- A cash drawer's case has a steel top only 0.8 mm thick, spanning 328 mm between its side walls. Printers are stood on it. This part keeps the top from sagging onto the drawer.
- Datum: middle of the top's underside. The part runs crosswise there; the underside is flat for ±161.8 mm.
- Below it, the moving drawer's highest point, the upturned lips of its clip bar, is 11.2 mm under the datum. At least 5 mm must stay free under load.
- Load: 100 N straight down at the middle.
- It is fixed to the top before the case is painted, and nothing may show outside.
- 30,000 a year.

Treated as a beam on the side walls, the top sees 100 x 328 / 4 = 8,200 N·mm. A flat strip in the room available would be heavy, so I fold 0.8 mm DC01 into a hat section 5 mm high and 318 mm long, with its crown down. The flat of the crown is 50 mm wide.

The section has about 375 mm⁴, and the crown lies 2.5 mm from the neutral axis. That gives 8,200 x 2.5 / 375 = 55 MPa and about 0.9 mm of sag, before the top's own sheet helps. Under load, 11.2 - 5 - 0.9 = 5.3 mm stays free above the drawer, which meets the 5 mm. The room is why the hat is low and wide: one 7.7 mm high, with a 10 mm crown and 9 mm brims, sags 1.1 mm and leaves only 2.4 mm, which misses the 5 mm by 2.6 mm.

The two brims are 25 mm wide, room for spot-weld electrodes, and lie flat on the top. A progressive die makes it, fed lengthwise. Two 4 mm holes in the crown, 278 mm apart, take the die's pilots and then the welding jig's pins. They sit near the ends, where bending is small.

The model, in FreeCAD:

```python
"""Stiffener. A hat section under the cover, for what is stood on it. Lies on its crown, whose underside is z = 0; the brief's datum is at z = STIFFENER_H, on the brims."""

import math

import FreeCAD as App
import Part
from FreeCAD import Vector

SHEET = 0.8

STIFFENER_L, STIFFENER_H, JIG_HOLE = 318, 5, 4

crown, side = 50, STIFFENER_H - 4 * SHEET  # low and wide, to stay clear of the drawer
leg, corner = 25, 2
inner, outer = SHEET, 2 * SHEET  # bend radii

flange_y = crown / 2 + outer + inner  # where the flat of the flange begins
edge_y = flange_y + leg


def point(y, z):
    return Vector(-STIFFENER_L / 2, y, z)


def line(start, end):
    return Part.LineSegment(point(*start), point(*end)).toShape()


def bend(y, z, radius, start):
    """Quarter circle about (y, z), from the start angle in degrees."""
    angles = [math.radians(start + a) for a in (0, 45, 90)]
    points = [point(y + radius * math.cos(a), z + radius * math.sin(a)) for a in angles]
    return Part.Arc(*points).toShape()


# Half the hat section, from the middle of the crown out to the flange and back
low, high = outer, outer + side  # heights of the bend centres
half_section = Part.Wire([
    line((0, 0), (crown / 2, 0)),
    bend(crown / 2, low, outer, 270),
    line((crown / 2 + outer, low), (crown / 2 + outer, high)),
    bend(flange_y, high, inner, 90),
    line((flange_y, high + inner), (edge_y, high + inner)),
    line((edge_y, high + inner), (edge_y, high + outer)),
    line((edge_y, high + outer), (flange_y, high + outer)),
    bend(flange_y, high, outer, 90),
    line((crown / 2 + inner, high), (crown / 2 + inner, low)),
    bend(crown / 2, low, inner, 270),
    line((crown / 2, SHEET), (0, SHEET)),
    line((0, SHEET), (0, 0)),
])
half = Part.Face(half_section).extrude(Vector(STIFFENER_L, 0, 0))
hat = half.fuse(half.mirror(Vector(0, 0, 0), Vector(0, 1, 0))).removeSplitter()

# Rounded corners of the flanges
corner_edges = [
    e for e in hat.Edges
    if abs(e.CenterOfMass.x) > STIFFENER_L / 2 - 0.01
    and abs(e.CenterOfMass.y) > edge_y - 0.01
]
hat = hat.makeFillet(corner, corner_edges)

# Jig holes in the crown
jig_holes = [
    Part.makeCylinder(JIG_HOLE / 2, SHEET, Vector(x, 0, 0))
    for x in (-(STIFFENER_L - 40) / 2, (STIFFENER_L - 40) / 2)
]

result = hat.cut(jig_holes)
Part.show(result)
```
